- Back half of a prosthetic forearm's front part; it carries the circuit board and the front of the servo bed.
- Datum: wrist bolt on the roll axis; x to the fingers, y to the thumb, z to the palm side.
- Wrist housing at x = −105: oval, y −33 to 42, z −29.5 to 27. Its 9 mm spigot, 3.15 mm inside that outline, is glued in.
- Rear shell at x = −202.5: y −47 to 59, z −50 to 40. Its 4 mm glued tongue lies 1.75 mm inside the outline.
- Lid: meets the shell at z = 3 and lifts off.
- Bed: underside z = −28, front face x = −173.5, middle y = 6. A lead's opening, 9 mm wide, cuts the middle of that face from z = −25 up. Five lines pull it forward with up to 540 N.
- Board: underside z = −20; 2.2 mm screws at x −140 (y −16, 28) and x −119 (y −15, 27).
- A three-core lead, 1.5 mm a core, enters on the little-finger side near x = −140 and must be held.
- Inside up to 72 °C. 20 a year.

At 72 °C PLA would soften, so the shell is printed in ABS, standing on its wrist end. The wall is 3 mm. Ribs and board posts slope at 45° on the side that faces down in the print. But the two front posts and the lip end square at x = −114.5, to clear the spigot; there they overhang by up to about 3.5 mm, and need support in the print.

The bed rests on three rails. In front of it each rail steps up 4 mm, 0.2 mm ahead of the bed's face, so the lines' pull goes into the shell and not only into screws. The steps give about 56 mm² of contact: 540 N / 56 mm² is under 10 N/mm².

Along the parting, a lip 1.7 mm thick rises 3 mm inside the lid and locates it. At the rear, the inner half of the wall is cut back by 4.15 mm for the neighbour's tongue, which leaves a glue gap at its end. An 8 mm hole passes the lead to a grooved seat, where a screwed bar can squeeze it. Three 4.5 mm holes are in the same side.

CAD program (build123d, mm):

```python
"""Front shell."""

import math
from functools import cache
from build123d import *

ADD, CUT, KEEP = Mode.ADD, Mode.SUBTRACT, Mode.INTERSECT
FAR = 400  # past every piece
AXIS_HEIGHT = 51  # roll axis above the floor
PLAY = 0.3  # a side, between prints that move
GLUE_GAP = 0.15  # a side, round a glued spigot
LEAD = 0.4
PILOT = 2.4
SMALL_PILOT = 1.8
HOUSING_FRONT = -47.2
HOUSING_REAR = -105
HOUSING_ROWS = ((HOUSING_FRONT, -35, 39, -27.5, 25.5), (-76, -34.5, 39.5, -27.5, 25.5), (HOUSING_REAR, -33, 42, -29.5, 27))
SPIGOT_L, LAP_L = 9, 4  # glued into the forearm's two ends; between its front and rear half
WALL, FULLNESS, FOREARM_Y = 3, 2.3, 6
FOREARM_ROWS = (HOUSING_ROWS[-1], (-137.5, -37, 48, -37, 31), (-170, -42, 53.5, -44, 36), (-202.5, -47, 59, -50, 40),
                (-235, -48, 60, -51, 41), (-267.5, -45, 57, -48, 39.5), (-300, -38, 50, -41, 34))
SEAM_ROW, FOREARM_REAR, PARTING, LIP = FOREARM_ROWS[3], FOREARM_ROWS[-1][0], 3, 3
NUT_CLEAR, NUT_POCKET_AF, NUT_POCKET_L = 4.4, 7.2, 4  # for a captive M4 nut
LID_SCREW_X, LID_SCREW_Z, LID_SCREW_TILT, LID_SCREW_L = -240, 11, 18, 10  # square to the lid's face
SENSOR_D = 1.5
CLAMP_L = 24
CLAMP_W = 7
CLAMP_SCREWS = (8.5, -8.5)
CLAMP_GRIP = 0.85
SIDE_HOLES = ((-130, -4, 4.5), (-140, -10, 8), (-176, -5.5, 4.5), (-188, -4.5, 4.5))  # x, z, d on the little-finger side; the large one passes the sensor lead
BED_UNDER = -28
BED_SCREWS_X, RAIL_Y = (-216, -256), 19
SPINE_SLOT_X = -263
FRONT_WALL_X = -173.5
BOARD_X = -135
BOARD_Z = -20
BOARD_HOLES = [(x, hand * y) for x, y in ((-5, 22), (16, 21)) for hand in (-1, 1)]


def side(at):
    """The x-z plane of a place; its normal is -y."""
    return Plane(at * Plane.XZ.location)


def spot(at, x=0, y=0, z=0):
    """A point of a place, in the frame that holds the place."""
    return (at * Pos(x, y, z)).position


def raise_sketch(sketch, plane, start, end, mode=ADD):
    """Extrudes a flat sketch on a plane, from one offset to another."""
    return extrude(plane.offset(start).location * sketch, end - start, dir=plane.z_dir, mode=mode)


def slab(plane, corners, start, end, mode=ADD):
    """Extrudes a polygon; a corner's third number is its radius."""
    with BuildSketch() as outline:
        Polygon(*(corner[:2] for corner in corners), align=None)
        for u, v, radius in (corner for corner in corners if len(corner) > 2):
            fillet(outline.vertices().sort_by_distance((u, v, 0))[0], radius)
    return raise_sketch(outline.sketch, plane, start, end, mode)


def block(xs, ys, zs, mode=ADD, at=Location()):
    with Locations(at * Pos(sum(xs) / 2, sum(ys) / 2, sum(zs) / 2)):
        Box(*(abs(b - a) for a, b in (xs, ys, zs)), mode=mode)


def turned(start, along, steps, mode=ADD):
    """A round feature from its steps (distance along the axis, diameter)."""
    across = Plane(origin=start, z_dir=along).x_dir
    with BuildSketch(Plane(origin=start, x_dir=along, z_dir=across)) as profile:
        Polygon((steps[0][0], 0), *((s, d / 2) for s, d in steps), (steps[-1][0], 0), align=None)
    revolve(profile.sketch, Axis(start, along), mode=mode)


def rod(start, along, d, length, mode=ADD):
    with Locations(Plane(origin=start, z_dir=along)):
        Cylinder(d / 2, length, align=(Align.CENTER, Align.CENTER, Align.MIN), mode=mode)


def oval(x, y0, y1, z0, z1, fullness, inset=0):
    """A section across x: an ellipse at fullness 2, squarer above."""
    full = lambda v: math.copysign(abs(v) ** (2 / fullness), v)
    turns = [math.radians(225 + 18 * k) for k in range(20)]
    points = [(x, (y0 + y1) / 2 + ((y1 - y0) / 2 - inset) * full(math.cos(t)), (z0 + z1) / 2 + ((z1 - z0) / 2 - inset) * full(math.sin(t))) for t in turns]
    return Face(Wire([Edge.make_spline(points, periodic=True, parameters=list(range(21)))]))


def lofted(rows, fullness, inset=0, mode=ADD):
    return loft([oval(*row, fullness, inset) for row in rows], mode=mode)


SPIGOT_END = HOUSING_REAR - SPIGOT_L


@cache
def forearm_skin(inset=0):
    with BuildPart() as skin:
        lofted(FOREARM_ROWS, FULLNESS, inset)
    return skin.part


@cache
def lid_screw(hand):
    """The seat of a lid screw's head, and its direction."""
    start, across = Vector(LID_SCREW_X, FOREARM_Y, LID_SCREW_Z), Vector(0, hand, 0)
    reach = max((point - start).dot(across) for point, _ in forearm_skin().solid().find_intersection_points(Axis(start, across)))
    inward = -across.rotate(Axis.X, hand * LID_SCREW_TILT)
    return start + across * round(reach, 1) + inward * 0.6, inward


def nut_seat(hand):
    head, inward = lid_screw(hand)
    return Plane(origin=head + inward * NUT_DEPTH, x_dir=(1, 0, 0), z_dir=inward).location


def clamp_seat(at, d, count, mode):
    """The groove for some cores side by side under a clamp bar, and the pilots for its two screws."""
    block((-CLAMP_W, CLAMP_W), (-count * d / 2 - PLAY, count * d / 2 + PLAY), (-CLAMP_GRIP * d, 0.2), mode, at)
    for y in CLAMP_SCREWS:
        turned(spot(at, 0, y), at.position - spot(at, 0, 0, 1), ((-0.2, PILOT + 1.2), (LEAD, PILOT), (7.5, PILOT)), mode)


NUT_DEPTH = 6.5  # of a captive nut under its screw's head
BED = Pos(0, FOREARM_Y, 0)
BOARD = Pos(BOARD_X, FOREARM_Y, BOARD_Z)
SENSOR_CLAMP = Pos(SIDE_HOLES[1][0], -26.5, -9.3) * Rot(0, 0, 90)


@cache
def base_shell():
    """The back half of the forearm, with a lip for the lid, a parallel seat for the spigot at each end, and ribs for the bed, the board and a
    lead's clamp. A step on each rail backs the bed against the lines' pull. The ribs' ends slope, to be printed upright."""
    between = (FOREARM_REAR + SPIGOT_L + 0.5, SPIGOT_END - 0.5)
    x, z, deep = LID_SCREW_X, LID_SCREW_Z, -2 * AXIS_HEIGHT
    with BuildPart() as fittings:
        step = FRONT_WALL_X + 0.2
        for y, half, rear in ((-RAIL_Y, 2, -278), (0, 4, SPINE_SLOT_X + 2), (RAIL_Y, 2, -278)):
            rail = ((rear, 0), (step, 0), (step, 4), (step + 5, 4), (step + 39, -30), (rear - 30, -30))
            slab(side(BED * Pos(0, 0, BED_UNDER)), rail, -y - half, -y + half)
        for u, v in BOARD_HOLES:
            slab(side(BOARD), ((u - 3.5, 0), (u + 3.5, 0), (u + 23.5, -20), (u - 3.5, -20)), -v - 3.5, -v + 3.5)
        block((between[1], 0), (-FAR, FAR), (-FAR, FAR), CUT)
        slab(Plane(SENSOR_CLAMP), ((CLAMP_W / 2, CLAMP_L / 2), (CLAMP_W / 2, -CLAMP_L / 2), (CLAMP_W / 2 - 15, -CLAMP_L / 2 - 15), (CLAMP_W / 2 - 15, CLAMP_L / 2)), -20, 0)
        for hand in (1, -1):  # bosses for the captive nuts
            slab(side(nut_seat(hand)), ((-6, 3.2), (6, 3.2), (21, -11.8), (-21, -11.8)), -6.5, 6.5)
    with BuildPart() as room:
        add(forearm_skin(WALL))
        block(between, (-FAR, FAR), (PARTING - LIP, FAR), CUT)
        add(forearm_skin(WALL + 2))
        block(between, (-FAR, FAR), (-FAR, FAR), KEEP)
        add(fittings.part, mode=CUT)
    with BuildPart() as lip:
        slab(Plane.XZ, ((between[0], PARTING), (between[0], PARTING + LIP), (x - 26, PARTING + LIP), (x - 7, z + 6), (x + 7, z + 6), (x + 26, PARTING + LIP),
                        (between[1], PARTING + LIP), (between[1], PARTING)), deep, -deep)
        add(forearm_skin(WALL + PLAY), mode=KEEP)
    with BuildPart() as holes:
        for u in BED_SCREWS_X:
            turned((u, FOREARM_Y, BED_UNDER), (0, 0, -1), ((-0.2, PILOT + 1.2), (LEAD, PILOT), (10.5, PILOT)))
        for u, v in BOARD_HOLES:
            rod(spot(BOARD, u, v), (0, 0, -1), SMALL_PILOT, 5.8)
        for hand in (1, -1):
            rod(*lid_screw(hand), NUT_CLEAR, LID_SCREW_L)
            with BuildSketch(Plane(nut_seat(hand))):
                RegularPolygon(NUT_POCKET_AF / 2, 6, major_radius=False)
            extrude(amount=NUT_POCKET_L)
        for u, v, d in SIDE_HOLES:
            rod((u, SENSOR_CLAMP.position.Y - CLAMP_W / 2 - 0.5, v), (0, -1, 0), d, 40)
        clamp_seat(SENSOR_CLAMP, SENSOR_D, 3, ADD)
    with BuildPart() as shell:
        add(forearm_skin())
        block((-FAR, 0), (-FAR, FAR), (PARTING, FAR), CUT)
        add(lip.part)
        add(room.part, mode=CUT)
        for (end, *outline), inner in zip((FOREARM_ROWS[-1], FOREARM_ROWS[0]), between):
            lofted([(end, *outline), (inner, *outline)], FULLNESS, WALL, CUT)
        add(holes.part, mode=CUT)
    return shell.part


whole = base_shell()
front = True

x, *outline = SEAM_ROW
with BuildPart() as behind:
    block((x, -FAR), (-FAR, FAR), (-FAR, FAR))
    extrude(oval(x, *outline, FULLNESS, WALL / 2 + (0.1 if front else 0.1 + GLUE_GAP)), LAP_L + front * GLUE_GAP, dir=(1, 0, 0))
with BuildPart() as half:
    add(whole)
    add(behind.part, mode=CUT if front else KEEP)

result = half.part
```
